A roller conveyor stands on four telescopic legs. This is the lower half of one. Datum: its underside, and its outer face.

- An upper leg slides into it: a channel 79 mm wide and 47 mm deep, open toward the conveyor's middle.
- At full height the upper leg ends 268 mm above the datum. It is clamped by M8 screws through both sides, 358 and 428 mm up, 25 mm behind the outer face.
- The conveyor must also stand at any height from 105 to 125 mm lower.
- At the bottom, a 10 mm plate for a levelling rod is welded between the sides. The nuts on it must be reached from the conveyor's side.
- Load: 600 N, and kicks.
- 1,200 a year.

An open channel answers most of this: the upper leg slides in, and a spanner reaches the nuts from the open side. It is laser cut and folded from 3 mm S235, 86 mm wide and 50 mm deep. That leaves 0.5 mm on each side of the upper leg, because both pieces are coated and bends vary. The 600 N hardly load it; the thickness is for kicks and for the clamping screws.

At 456 mm long it ends 28 mm above the upper screws. At full height these sit in round 9 mm holes, so the conveyor can't sink if a screw works loose.

For the lower setting both sides have a slot from 228 to 328 mm. Both screws, 70 mm apart, fit in it together, and it lets them move through the 20 mm that are asked for. A second slot, 105 mm long, lies further down. It serves no height: with both screws in it, the upper leg would end at least 26 mm below the datum, and the plate is in the way. It should be left out.

The model, in build123d:

```python
"""Lower leg."""

from types import SimpleNamespace as Sizes
from build123d import *

CLEAR = {3: 3.4, 4: 4.5, 5: 5.5, 6: 6.6, 8: 9, 10: 11, 12: 13.5, 16: 16.5}
EDGE_BREAK = 0.3  # on the cut edges of large sheets, plates and tubes, where a hand meets them
CONVEYOR = Sizes(x=-1383, length=1170, half=255, inner=215, top=940, bottom=831, inner_bottom=872, t=3,
                 cross_x=(-1734, -1023), cross_t=10, cross_z=(833, 866), screw_z=(852, 918), eyes=(-1305, -1195, -1085, -975, -865), eye_z=927, cable_z=850)
LEG = Sizes(x=(-1345, -885), w=86, depth=50, t=3, lower=(212, 668), upper=(480, 868), screws_z=(570, 640), slots=((245, 350), (440, 540)), stud=100, stud_y=230, plate=10)
UNDER = (Align.CENTER, Align.CENTER, Align.MAX)
X = Vector(1, 0, 0)
Z = Vector(0, 0, 1)


def at(point, out, x_dir=None):
    """A place whose z points out of the work."""
    return Plane(point, x_dir=x_dir, z_dir=out).location


def folded(path, t, plane):
    """The section of a bent sheet. The metal lies left of the path; inside radii are one thickness."""
    face = [Vector(p) for p in path]
    lefts = [Z.cross((b - a).normalized()) for a, b in zip(face, face[1:])]
    back = [p + (a + b) * (t / (1 + a.dot(b))) for p, a, b in zip(face, [lefts[0], *lefts], [*lefts, lefts[-1]])]
    with BuildSketch(plane) as sketch:
        Polygon(*face, *back[::-1], align=None)
        for k in range(1, len(face) - 1):
            radii = (2 * t, t) if lefts[k - 1].cross(lefts[k]).Z > 0 else (t, 2 * t)
            for corner, radius in zip((face[k], back[k]), radii):
                fillet(sketch.vertices().sort_by_distance(corner)[0], radius)
    return sketch.sketch


def cut_edges(sheet, t):
    """The edges of a sheet's outline, slots and windows on both faces, each with the normal of a face beside it."""
    normals = {}
    for face in sheet.faces():
        for edge in face.edges().filter_by(lambda e: not e.is_closed):
            normals.setdefault(edge, []).append(face.normal_at(edge @ 0.5))
    return {edge: pair[0] for edge, pair in normals.items() if len(pair) == 2 and pair[0].get_angle(pair[1]) > 60 and abs(edge.length - t) > 0.01}


def break_edges(sheet, t, size, free=lambda middle: True):
    """Chamfers a sheet's cut edges. free tells by an edge's middle whether it lies clear of the welds."""
    if size:
        chamfer([edge for edge in cut_edges(sheet, t) if free(edge @ 0.5)], size)


def slot(where, length, width, depth):
    """Cut from a place into the work, along its x."""
    with BuildSketch(Plane(where)) as sketch:
        SlotOverall(length, width)
    extrude(sketch.sketch, -depth, mode=Mode.SUBTRACT)


def holes(places, d, depth):
    with Locations(*places):
        Cylinder(d / 2, depth, align=UNDER, mode=Mode.SUBTRACT)


def make_channel(w, depth, t, length, drilled=(), broken=0):
    """A folded channel along z: its web lies on y = 0 and its legs point to +y. Holes are (place, diameter)."""
    with BuildPart() as channel:
        extrude(folded([(-w / 2, depth), (-w / 2, 0), (w / 2, 0), (w / 2, depth)], t, Plane.XY), length)
        for where, d in drilled:
            holes([where], d, t)
        break_edges(channel, t, broken)
    return channel.part


def leg_holes(w, y, start, d):
    return [(at((side * w / 2, y, z - start), side * X), d) for side in (-1, 1) for z in LEG.screws_z]


broken = EDGE_BREAK

y, (start, end) = CONVEYOR.half - LEG.stud_y, LEG.lower
with BuildPart() as leg:
    add(make_channel(LEG.w, LEG.depth, LEG.t, end - start, leg_holes(LEG.w, y, start, CLEAR[8])))
    for low, high in LEG.slots:  # the second, higher one is for the lower conveyor heights; the first serves none
        slot(at((LEG.w / 2, y, (low + high) / 2 - start), X, Z), high - low, CLEAR[8], LEG.w)
    break_edges(leg, LEG.t, broken)

result = leg.part
```
